A worm drive turns a robot's camera head. This part holds worm and motor under a plate. Origin: the head's axis on the plate's face; y along the worm, z away from the plate.

- Plate: M4 threads at x 65.5 and 74.5, y ±34. The screws must be reachable from the side away from the plate.
- Worm: axis at x 39.2, z 23, adjustable by 0.2 mm in x; 21 mm across. Bearings 10 x 22 x 6, outer ends at y ±36.5, with a 0.5 mm shim at the motor's end.
- Wheel: radius 32.4, z 16 to 30. A bearing housing of radius 32.9 reaches z 12.
- Motor: NEMA 17 on the +y side, pilot 22 x 2 mm, M3 threads on a 31 mm square. The worm alone centres its shaft.
- Load: 10.5 N m peak at the head.
- Inside a closed housing, greased. 80 a year.

Both bearings must be in line, so the bracket is one piece of 6061, milled from bar, with both seats bored from the motor's side. The 21 mm worm goes in through the 22.02 mm bore with its bearings on. At the far end a 19 mm hole leaves a lip for the outer ring; at the near end the motor's pilot closes on the shim.

Two cheeks, 10 mm thick, start at x 18.5, y ±29. That corner is 34.4 mm from the axis, clear of wheel and housing. A web joins them behind the worm, only from z 12 to 34, so that a key passes above and below it to the motor's screws, through 6.5 mm holes in the far cheek. The pilot's seat is 22.3 mm, loose enough to let the worm centre the motor.

Two ears, 12 mm high, take the M4 screws beyond the worm, open to the key. Their 4.5 mm holes give 0.25 mm to set the backlash. The thrust is 10.5 / 0.030 = 350 N; four screws at about 2 kN and 0.15 friction hold 1.2 kN.

The model, in FreeCAD:

```python
"""Pan bracket."""

import math
import FreeCAD as App
import Part
from FreeCAD import Vector

SLIP, LEAD_IN = 0.02, 0.5  # the bearings are pushed in by hand, so their seat is larger by SLIP; LEAD_IN is the chamfer at the mouth of the pilot's seat
GEAR_Z, GEAR_HUB, GEAR_W = 50, (38, 4), 14
MESH_Z = GEAR_Z + GEAR_HUB[1] + GEAR_W / 2
HOUSING_FLANGE_Z = (20, 30)
WORM_AT = 39.2  # the bracket shifts 0.25 in its screw holes to take up the backlash
WORM_BEARING, WORM_BEARING_Z = (10, 22, 6), 30.5  # 6900
BRACKET_X, BRACKET_BACK_X, BRACKET_HALF, BRACKET_CHEEK, BRACKET_H, BRACKET_CORNER = (18.5, 60), 51, 39, 10, 44, 6.5
BRACKET_WEB_Z, BRACKET_ACCESS_D = (12, 34), 6.5  # the motor's screws go in through the far cheek, above and below the web
BRACKET_SCREW_Y = BRACKET_HALF - BRACKET_CHEEK / 2
BRACKET_EAR_X, BRACKET_EAR_H = 80, 12
PAN_BRACKET_SCREWS = [(x, side * BRACKET_SCREW_Y) for x in (65.5, 74.5) for side in (-1, 1)]
NEMA_PITCH = 31
NEMA_PILOT = (22, 2)
NEMA_PLAY = 0.3  # round the pilot, so that the motor is centred by its shaft in the worm and by nothing else
MOUNT_T = 8
MOUNT_Z = HOUSING_FLANGE_Z[1] + MOUNT_T
UP = Vector(0, 0, 1)
FORWARD = Vector(0, 1, 0)
BACKWARD = Vector(0, -1, 0)
CLEARANCE = {3: 3.4, 4: 4.5, 5: 5.5, 6: 6.6, 8: 9}


def block(x, y, z):
    return Part.makeBox(x[1] - x[0], y[1] - y[0], z[1] - z[0], Vector(x[0], y[0], z[0]))


def rod(d, start, end):
    """A cylinder along the worm's axis."""
    return Part.makeCylinder(d / 2, end - start, Vector(WORM_AT, start, WORM_HEIGHT), FORWARD)


def seat_bore(d, floor, mouth):
    """A bore along the worm's axis, with a lead-in at its mouth."""
    lead_in = Part.makeCone(d / 2, d / 2 + LEAD_IN, LEAD_IN, Vector(WORM_AT, mouth - LEAD_IN, WORM_HEIGHT), FORWARD)
    return rod(d, floor, mouth - LEAD_IN).fuse(lead_in)


def drilled(at, along, d, depth):
    return Part.makeCylinder(d / 2, depth, Vector(*at), along)


def passing(at, along, m, thickness):
    return drilled(at, along, CLEARANCE[m], thickness + 1)


WORM_END = WORM_BEARING_Z + WORM_BEARING[2]
WORM_HEIGHT = MESH_Z - MOUNT_Z
STEPPER_SCREWS = [(x, z) for x in (-NEMA_PITCH / 2, NEMA_PITCH / 2) for z in (-NEMA_PITCH / 2, NEMA_PITCH / 2)]
BRACKET_EAR_HOLES = [passing((x, y, 0), UP, 4, BRACKET_EAR_H) for x, y in PAN_BRACKET_SCREWS]
BRACKET_END_HOLES = [passing((WORM_AT + x, BRACKET_HALF, WORM_HEIGHT + z), BACKWARD, 3, BRACKET_CHEEK) for x, z in STEPPER_SCREWS]
BRACKET_ACCESS_HOLES = [drilled((WORM_AT + x, -BRACKET_HALF, WORM_HEIGHT + z), FORWARD, BRACKET_ACCESS_D, BRACKET_CHEEK + 1) for x, z in STEPPER_SCREWS]
BRACKET_SHOULDER_D = 19


def bracket_web():
    """The web between the cheeks, with its rounded inner corners."""
    inner = BRACKET_HALF - BRACKET_CHEEK
    z = BRACKET_WEB_Z[0]
    x, y = BRACKET_BACK_X - BRACKET_CORNER, inner - BRACKET_CORNER  # the centre of the corner
    m = BRACKET_CORNER * math.sqrt(0.5)
    back = Part.makePolygon([Vector(x, -inner, z), Vector(BRACKET_X[1], -inner, z), Vector(BRACKET_X[1], inner, z), Vector(x, inner, z)])
    front = [
        Part.Arc(Vector(x, inner, z), Vector(x + m, y + m, z), Vector(BRACKET_BACK_X, y, z)).toShape(),
        Part.LineSegment(Vector(BRACKET_BACK_X, y, z), Vector(BRACKET_BACK_X, -y, z)).toShape(),
        Part.Arc(Vector(BRACKET_BACK_X, -y, z), Vector(x + m, -y - m, z), Vector(x, -inner, z)).toShape(),
    ]
    face = Part.Face(Part.Wire(back.Edges + front))
    return face.extrude(Vector(0, 0, BRACKET_WEB_Z[1] - BRACKET_WEB_Z[0]))


inner = BRACKET_HALF - BRACKET_CHEEK
sides = []
for y in ((-BRACKET_HALF, -inner), (inner, BRACKET_HALF)):
    sides.append(block(BRACKET_X, y, (0, BRACKET_H)))
    sides.append(block((BRACKET_X[1], BRACKET_EAR_X), y, (0, BRACKET_EAR_H)))
bracket = bracket_web().multiFuse(sides).removeSplitter()

bores = [
    rod(WORM_BEARING[1] + SLIP, -WORM_END, BRACKET_HALF),
    rod(BRACKET_SHOULDER_D, -BRACKET_HALF, 0),
    seat_bore(NEMA_PILOT[0] + NEMA_PLAY, BRACKET_HALF - NEMA_PILOT[1], BRACKET_HALF),
]
for tool in bores + BRACKET_EAR_HOLES + BRACKET_END_HOLES + BRACKET_ACCESS_HOLES:
    bracket = bracket.cut(tool)

result = bracket.removeSplitter()
Part.show(result)
```
